Two fingertips of a prosthetic hand each need a soft grip surface, 600 a year in all, that stops cups, cutlery and handles from slipping, also when they are greasy. The pad is bonded to a flat seat about 20 mm long and 11 mm wide with a rounded end, and completes the fingertip's rounded shape, whose surface lies about 4 mm below the seat; measured from the seat's straight edge, the plastic behind it is hollow over a width of 5.1 mm, from 1 to 14 mm in one finger and from 6 to 14 mm in the other. A grip presses on it with up to 27 N, and an overload with about 100 N.

Nitrile rubber does not swell or soften when oil or fat gets on it, and compression moulding suits a small solid piece like this. A greasy film still makes it more slippery, as it does any rubber, so the first pads must be tried on greasy cups and handles before the rest are moulded.

The back is flat for the bond. The front follows the fingertip's own surface, so no edge stands out to catch. That makes the pad about 4 mm thick, enough to yield round an edge and to bridge the 5.1 mm hollow behind it.

Three grooves run across it, 5.5, 9 and 12.5 mm from the straight edge, where objects are held. They are 0.5 mm deep and about 1.4 mm wide at the surface, and give the rubber edges that bite on a smooth handle. Their flanks lean 4 degrees so that the pad leaves its mould. As they are so shallow, more than 3 mm of rubber stays under them. One shape serves both fingers.

The part in CadQuery (millimetres):

```python
"""Ribbed pad."""

import math
import cadquery as cq

TIP_ROWS = [(-1, -5.5, 5.5, -6.5, 5.5, 2.8), (8, -5.5, 5.5, -6.5, 5.5, 2.8), (15, -5.5, 5.5, -5.5, 5.5, 2.5), (23, -6, 6, -6.5, 5.5, 2.5),
            (29, -5.5, 5.5, -8, 3.5, 2.5), (37, -5.5, 5.5, -10.5, 0, 2.5), (46, -5, 5, -11, -2, 2.3)]
PAD_GROOVES = (5.5, 9, 12.5)
PAD_GROOVE_W = 0.9
PAD_GROOVE_DEPTH = 0.5


def section(x, y0, y1, z0, z1, n, mid):
    """The outline across X at x: y0 to y1 wide at height mid, z0 to z1 high. n: 2 an ellipse, 6 nearly square."""
    y, half, edges = (y0 + y1) / 2, (y1 - y0) / 2, []
    turns = [k * math.pi / 400 for k in range(401)]
    rise = [abs(math.sin(t)) ** (2 / n) if 0 < k < 400 else 0 for k, t in enumerate(turns)]
    for high in (z1 - mid, z0 - mid):
        fine = [cq.Vector(x, y + half * math.copysign(abs(math.cos(t)) ** (2 / n), math.cos(t)), mid + high * r) for t, r in zip(turns, rise)]
        run = [0]
        for a, b in zip(fine, fine[1:]):
            run.append(run[-1] + (b - a).Length)
        points = [fine[0]]
        for k in range(1, 12):
            s = run[-1] * k / 12
            i = next(i for i in range(400) if run[i + 1] > s)
            points.append(fine[i] + (fine[i + 1] - fine[i]) * ((s - run[i]) / (run[i + 1] - run[i])))
        points.append(fine[-1])
        ways = [cq.Vector(0, 0, sign * high).normalized() * (run[-1] / 12) for sign in (1, -1)]
        edges.append(cq.Edge.makeSpline(points, tangents=ways, parameters=list(range(13)), scale=False))
    return cq.Wire.assembleEdges(edges)


def dome(row, depth):
    """Rows that round the end of a body off over depth."""
    x, y0, y1, z0, z1, n, mid = row
    y = (y0 + y1) / 2
    return [(x - depth * (1 - math.sqrt(1 - f * f)), y + (y0 - y) * f, y + (y1 - y) * f, mid + (z0 - mid) * f, mid + (z1 - mid) * f, n, mid)
            for f in (1, 0.99, 0.97, 0.93, 0.87, 0.8, 0.7, 0.6, 0.5, 0.4, 0.3, 0.2, 0.12)]


def even(rows, count=22):
    """Rows at even steps, on curves that pass through the given ones and never overshoot them."""
    steps = [math.hypot(b[0] - a[0], max(abs(v - u) for u, v in zip(a[1:5], b[1:5]))) for a, b in zip(rows, rows[1:])]
    rates = [[(v - u) / h for u, v in zip(a, b)] for a, b, h in zip(rows, rows[1:], steps)]
    slopes = [rates[0], *([2 * p * q / (p + q) if p * q > 0 else 0 for p, q in zip(a, b)] for a, b in zip(rates, rates[1:])), rates[-1]]
    out = []
    for i in range(count):
        s, k = i * sum(steps) / (count - 1), 0
        while k < len(steps) - 1 and s > steps[k]:
            s, k = s - steps[k], k + 1
        t, h = s / steps[k], steps[k]
        out.append([(1 + 2 * t) * (1 - t) ** 2 * a + t * (1 - t) ** 2 * h * p + t * t * (3 - 2 * t) * b + t * t * (t - 1) * h * q
                    for a, b, p, q in zip(rows[k], rows[k + 1], slopes[k], slopes[k + 1])])
    return out


def body(rows, round_end, wall=0.0):
    """A smooth solid along X through rows. With wall: the room inside it."""
    rows = [(*r, (r[3] + r[4]) / 2) for r in rows]
    if wall:
        near = [(rows[max(k - 1, 0)], rows[min(k + 1, len(rows) - 1)]) for k in range(len(rows))]
        rows = [(r[0], *(r[i] + wall * math.hypot(1, (b[i] - a[i]) / (b[0] - a[0])) * (1 if i % 2 else -1) for i in range(1, 5)), r[5], r[6])
                for r, (a, b) in zip(rows, near)]
        rows = [(rows[0][0] - 1, *rows[0][1:]), *rows[1:-1], (rows[-1][0] - wall, *rows[-1][1:])]
    rows = rows[:-1] + dome(rows[-1], round_end - wall)
    return cq.Workplane(obj=cq.Solid.makeLoft([section(*r) for r in even(rows)]))


PAD_SEAT = (26, 0, -3.2)
PAD_TILT = 14
PAD_ROOM = cq.Workplane("XY", origin=(0, 0, -12)).box(40, 24, 12, centered=(False, True, False))


def from_seat(part):
    """The part as seen from the pad's seat."""
    x, y, z = PAD_SEAT
    return part.translate((-x, -y, -z)).rotate((0, 0, 0), (0, 1, 0), -PAD_TILT)


def groove_wedges(places):
    """Wedges across a pad, with draft for its mould; they end short of its bonded back."""
    top = PAD_GROOVE_W / 2
    bottom = top + 8 * math.tan(math.radians(4))
    wedges = cq.Workplane("XZ")
    for x in places:
        wedges = wedges.polyline([(x - top, -0.8), (x + top, -0.8), (x + bottom, -8.8), (x - bottom, -8.8)]).close()
    return wedges.extrude(12, both=True)


rows = TIP_ROWS
round_end = 5

# What the wedges take from the sculpted body, down to PAD_GROOVE_DEPTH under its skin
grooves = groove_wedges(PAD_GROOVES).cut(from_seat(body(rows, round_end, PAD_GROOVE_DEPTH)))

result = from_seat(body(rows, round_end)).intersect(PAD_ROOM).cut(grooves)
```
